This body joins a measuring arm's forearm to its head and holds the wrist hinge. The hinge lies along y; the forearm is towards -z.
- Forearm: face at z -44, 28 mm bore 14 deep, three M5 set screws at z -50.5, 3 mm dowel at x -20.
- Bearings: two 17 x 30 x 7, 16 mm spacer, from y 23 to -7; nut M32 x 1 from y -8 to -12.
- Encoder board: 42 mm across at y -18.5, three M2 screws on a 36.5 mm circle.
- Cap: 52.3 x 2, flush at y -29, three M2 screws on a 47 mm circle.
- Stop block: on the face at y 29, M3 at x ±7, z -20.
- Rubber pads: 10 mm across in both flanks, z -35.
- The head's legs swing at y ±31.
- A lead with a 7 x 2.8 plug passes from forearm to board.
- Load: 30 N, 215 mm beyond the hinge.
- Light; 600 a year.

The shape is a T: a barrel 54 mm across and 58 long, 2 mm clear of each leg, on a neck that widens to 58 mm at the forearm.

The load puts 30 x 215 / 23 = 280 N on each bearing. In the stub it bends the set screws' groove, 23 mm across round a 15 mm bore, with about 8 MPa, leaving out the lead's hole. So strength is easy and weight decides. An investment casting in A356 can have a cored ring in the neck, pockets above it and curved pockets round the bearings. A rib is left for the dowel.

The stub is 27.96 mm across and 12 long. Its groove is a vee, set so that the screws press on the far flank and draw the body onto the forearm's face. Stub and cross bore are turned after casting. An 8 mm hole, drilled aslant, passes the lead with its plug.

CAD program (build123d, mm):

```python
"""Wrist body."""

import math
from build123d import *

PITCH = {2: 0.4, 2.5: 0.45, 3: 0.5, 4: 0.7, 5: 0.8, 6: 1, 8: 1.25, 10: 1.5}
BEARINGS = {"71903": (17, 21.2, 30, 7), "7005": (25, 32, 47, 12), "6808": (40, 44, 52, 7), "K11008": (110, 115, 126, 8)}  # bore, inner ring, outside, width
EDGE = 0.3
PRESS = 0.02
LEAD_IN = 0.5
KEY, KEY_IN = (3, 6), 3.5  # dowels that clock a flange, and how deep they are pressed in
SETS = {"base": ("7005", 56), "arm": ("71903", 26), "wrist": ("71903", 16)}  # bearing, spacer length
BOARD_D = {"base": 64, "arm": 54, "wrist": 42}  # encoder boards
BOARD_UP = 11.5
WRIST_LUG = (9, 25, 8)
PLUG_HOLE = 8
WRIST_D, WRIST_HALF, NECK_Z, STUB_D, WRIST_BEARING_Y = 54, 29, -44, 27.96, 23
WRIST_CAP, WRIST_ROOM = (52.5, 2), 42.4  # the cap's recess, and the bore behind it
NECK_ROOF, NECK_POCKET = -28, (19.5, 7, 45, -21)  # of the cored ring in the wrist's neck; a pocket above it on each side: radius, width, half angle, roof
DOWN = (Align.CENTER, Align.CENTER, Align.MAX)
ADD = Mode.ADD
CUT = Mode.SUBTRACT


def sin(degrees):
    return math.sin(math.radians(degrees))


def cos(degrees):
    return math.cos(math.radians(degrees))


def tan(degrees):
    return math.tan(math.radians(degrees))


def level(z):
    """The plane of a plan (x, y) at height z."""
    return Plane.XY.offset(z)


def side(y):
    """The plane of a side view (x, z) at y; it extrudes toward -y."""
    return Plane.XZ.offset(-y)


def outline(points, plane=Plane.XY):
    """A sketch through corners (u, v), rounded corners (u, v, radius) and arcs ("via", u, v)."""
    edges = []
    for k, p in enumerate(points):
        after = points[(k + 1) % len(points)]
        if p[0] == "via":
            edges.append(Edge.make_three_point_arc(points[k - 1][:2], p[1:], after[:2]))
        elif after[0] != "via":
            edges.append(Edge.make_line(p[:2], after[:2]))
    face = Face(Wire(edges))
    for u, v, radius in (p for p in points if p[0] != "via" and len(p) == 3):
        face = face.fillet_2d(radius, [face.vertices().sort_by_distance((u, v, 0))[0]])
    return plane.location * (face if face.normal_at().Z > 0 else -face)


def half_section(points, place=Location()):
    """The half section of a turned piece from (diameter, z) or (diameter, z, chamfer); other square outside corners are broken."""
    corners = [Vector(p[0] / 2, p[1]) for p in points]
    sense = sum(a.cross(b).Z for a, b in zip(corners, corners[1:] + corners[:1]))
    broken = []
    for k, (p, here) in enumerate(zip(points, corners)):
        back, on = corners[k - 1] - here, corners[(k + 1) % len(corners)] - here
        square = abs(back.dot(on)) < 1e-6 and on.cross(back).Z * sense > 0 and here.X > 0 and min(back.length, on.length) > 2.5 * EDGE
        size = p[2] if len(p) > 2 else EDGE * square
        broken += [here + back.normalized() * size, here + on.normalized() * size] if size else [here]
    return place * outline([(c.X, c.Y) for c in broken], Plane.XZ)


def turned(points, place=Location(), mode=ADD):
    """Revolves a half section about the z axis of place."""
    revolve(half_section(points, place), Axis.Z.located(place), mode=mode)


def block(x0, x1, y0, y1, z0, z1, mode=ADD):
    with Locations(((x0 + x1) / 2, (y0 + y1) / 2, (z0 + z1) / 2)):
        Box(abs(x1 - x0), abs(y1 - y0), abs(z1 - z0), mode=mode)


def seat(at, out=(0, 0, 1)):
    """A place on a face, with z pointing out of it."""
    return Location(Plane(at, z_dir=out))


def bolt_circle(count, d, z, out=1, start=0):
    return [seat((d / 2 * cos(a), d / 2 * sin(a), z), (0, 0, out)) for a in (start + 360 * k / count for k in range(count))]


def lifted(seats, by):
    return [s * Pos(0, 0, by) for s in seats]


def plug(seats, d, depth, mode=ADD):
    """A round body under each seat."""
    with Locations(*seats):
        Cylinder(d / 2, depth, align=DOWN, mode=mode)


def drill(seats, d, depth):
    plug(seats, d, depth, CUT)


def plug_hole(place, depth):
    """Drilled for a lead with its plug; it ends in the drill's point."""
    drill([place], PLUG_HOLE, depth)
    with Locations(place * Pos(0, 0, -depth)):
        Cone(0, PLUG_HOLE / 2, PLUG_HOLE / 2 / tan(59), align=DOWN, mode=CUT)


def tap(seats, m, depth):
    """A blind thread, with its tap drill three pitches deeper."""
    drill(seats, m, depth)
    drill(seats, m - PITCH[m], depth + 3 * PITCH[m])


def key_hole(place, pressed):
    """For a dowel: pressed into the one flange, a slip fit in the other."""
    drill([place], KEY[0] + (-PRESS if pressed else PRESS), KEY_IN + pressed)


def stack(kind):
    """Length over both bearings."""
    size, spacer = SETS[kind]
    return 2 * BEARINGS[size][3] + spacer


def ring_thread(kind):
    return 50 if kind == "base" else 32


def board_screws(size, z):
    return bolt_circle(3, BOARD_D[size] - 5.5, z, start=90)


def bearing_bore(kind, size):
    """Inside of a cartridge, from the board's seat down to the shoulder."""
    end, outside, m, room = stack(kind), BEARINGS[SETS[kind][0]][2], ring_thread(kind), max(BOARD_D[size] - 10, 33)
    return [(room, end + BOARD_UP), (room, end + 5), (m, end + 5, 0), (m, end + 1, 0), (m + 0.4, end + 1), (m + 0.4, end - 1), (outside, end - 1, LEAD_IN), (outside, 0), (outside - 4, 0)]


def as_cutter(points):
    """A bore's outline as a half section to cut with: it keeps its lead-ins and has no other broken corners."""
    return [(*p, 0)[:3] for p in points]


WRIST_KEY = seat((-20, 0, NECK_Z))
A6 = Pos(0, WRIST_BEARING_Y, 0) * Rot(90, 0, 0)
LUG_SCREWS = [seat((x, WRIST_HALF + WRIST_LUG[2], -20), (0, 1, 0)) for x in (-7, 7)]
WRIST_CABLE = ((0, 4.8, NECK_Z - 12), (0, -22.5, -20))
WRIST_CAP_SCREWS = [s for a in (90, 200, 340) for s in bolt_circle(1, 47, WRIST_BEARING_Y + WRIST_HALF, start=a)]  # uneven, so that the cap goes on one way only
WRIST_BUMPERS = [seat((x * 26.5, 0, -35), (-x, 0, 0)) for x in (-1, 1)]


def wrist_pocket():
    """Cored round the bearings, from the face at y 29."""
    r, way = 21.3, [(sin(a), -cos(a)) for a in (55, 108, 161)]
    with BuildPart(mode=Mode.PRIVATE) as room:
        with BuildSketch(side(WRIST_HALF + 1)):
            for hand in (-1, 1):
                SlotArc(Edge.make_three_point_arc(*[(hand * r * x, r * z) for x, z in way]), 5.4)
        extrude(amount=28)
    return room.part


def neck_pockets():
    """They thin the metal between the neck and the bearings' bore."""
    r, wide, half, roof = NECK_POCKET
    with BuildPart(mode=Mode.PRIVATE) as room:
        with BuildSketch(level(roof)):
            for hand in (-1, 1):
                SlotArc(Edge.make_three_point_arc(*[(hand * r * cos(a), r * sin(a)) for a in (-half, 0, half)]), wide)
        extrude(amount=NECK_ROOF - roof - 2)
        fillet(room.edges().group_by(Axis.Z)[-1], 2)
    return room.part


def wrist_casting(stock=0):
    with BuildPart() as body:
        plug([seat((0, WRIST_HALF, 0), (0, 1, 0))], WRIST_D, 2 * WRIST_HALF)
        turned([(0, -6), (49, -6), (58, NECK_Z), *[(58, NECK_Z - stock, 0)] * bool(stock), (STUB_D + 2 * stock, NECK_Z - stock), (STUB_D + 2 * stock, NECK_Z - 12), (0, NECK_Z - 12)])
        drill([seat((0, WRIST_HALF, 0), (0, 1, 0))], 24, 2 * WRIST_HALF)
        drill([seat((0, -WRIST_HALF, 0), (0, -1, 0))], 40, 9)
        drill([seat((0, 0, NECK_Z - 12), (0, 0, -1))], 15, 35)
        turned([(31, NECK_Z - 2, 0), (48, NECK_Z - 2, 0), (48, NECK_ROOF, 0.5), (31, NECK_ROOF, 0.5)], mode=CUT)  # cored
        add(neck_pockets(), mode=CUT)
        block(-25, -14, -3.5, 3.5, NECK_Z - stock, NECK_POCKET[3] + 1)  # a rib across it takes the dowel
        add(wrist_pocket(), mode=CUT)
        drill(WRIST_BUMPERS, 11, 4)
    return body.part


mouth, (recess, deep) = WRIST_BEARING_Y + WRIST_HALF, WRIST_CAP
start, end = map(Vector, WRIST_CABLE)
with BuildPart() as body:
    add(wrist_casting())
    turned([(0, mouth), (recess, mouth, 0), (recess, mouth - deep, 0), (WRIST_ROOM, mouth - deep, EDGE), (WRIST_ROOM, stack("wrist") + BOARD_UP, 0),
            *as_cutter(bearing_bore("wrist", "wrist")), (26, -7, 0), (0, -7)], A6, CUT)
    turned([(29, NECK_Z - 2.5), (23, NECK_Z - 5.5), (23, NECK_Z - 7), (29, NECK_Z - 10)], mode=CUT)  # the set screws bear on the far flank, and so draw the stub in
    tap([A6 * s for s in board_screws("wrist", stack("wrist") + BOARD_UP)], 2, 5)
    tap(lifted(LUG_SCREWS, -WRIST_LUG[2]), 3, 6)
    tap([A6 * s for s in lifted(WRIST_CAP_SCREWS, -deep)], 2, 5)
    key_hole(WRIST_KEY * Rot(180, 0, 0), False)
    plug_hole(seat(start + (start - end).normalized() * 4, start - end), (end - start).length + 4)

result = body.part
```
